Attachments of up to 250 kg stand on the top frame of a tracked carrier, and two lengthwise rails take that load, half each. Taking x from the frame's front end, the frame is 640 mm long, including a 2 mm closing plate on each end of the rail. A lower rail, 40 mm wide, supports it from x = 55 to x = 590, with its top 60 mm below the load face. Cross tubes 30 mm square butt against the rail's sides at x = 15, 570 and 625, flush with the load face. Bumps can triple the load to 3.7 kN, and it may all land on one end. The frame is arc welded, powder coated and used outdoors. We need 400 a year.

The lower rail and the load face leave 60 mm of height, and a 40 mm width lines up with the rail below for a straight weld along both edges. That makes it a 40 x 60 box tube in S235, which welds readily. I take a 2.5 mm wall.

The worst bending is at the front, where 55 mm overhangs the lower rail. There 3.7 kN x 55 mm over 7,500 mm³ gives 27 MPa, so strength doesn't govern.

The tube is sawn to 636 mm, which leaves 2 mm at each end for the closing plates. Once those are welded on, the air inside needs a way out, so one 5 mm hole goes through the bottom wall 25 mm from the front end. There it stays clear of the lower rail and drains downward. The top face has no holes. The sawn ends are deburred by 0.3 mm.

CAD program (build123d, mm):

```python
"""Main rail. The origin is in the middle of the tube: the frame's front end lies at x = -320, and the load face at z = 30."""

from build123d import *

DEBURR = 0.3  # off the sawn ends of the tubes, by hand, before they go into the welding jig
FRAME_L = 640
RAIL = (40, 60, 2.5)
CAP_T = 2
VENT_D = 5
VENT_AT = 25
RAIL_L = FRAME_L - 2 * CAP_T
UP = (Align.CENTER, Align.CENTER, Align.MIN)


def vent(length):
    return [(VENT_AT - length / 2, VENT_D, False)]


section = RAIL
length = RAIL_L
holes = None

width, height, wall = section
with BuildPart() as part:
    with BuildSketch(Plane.YZ):
        RectangleRounded(width, height, 1.5 * wall)
        RectangleRounded(width - 2 * wall, height - 2 * wall, 0.5 * wall, mode=Mode.SUBTRACT)
    extrude(amount=length / 2, both=True)
    chamfer([edge for end in part.faces().filter_by(Plane.YZ) for edge in end.outer_wire().edges()], DEBURR)
    for x, d, through in holes or vent(length):
        with Locations((x, 0, -height / 2)):
            Cylinder(d / 2, height if through else wall, align=UP, mode=Mode.SUBTRACT)

result = part.part
```
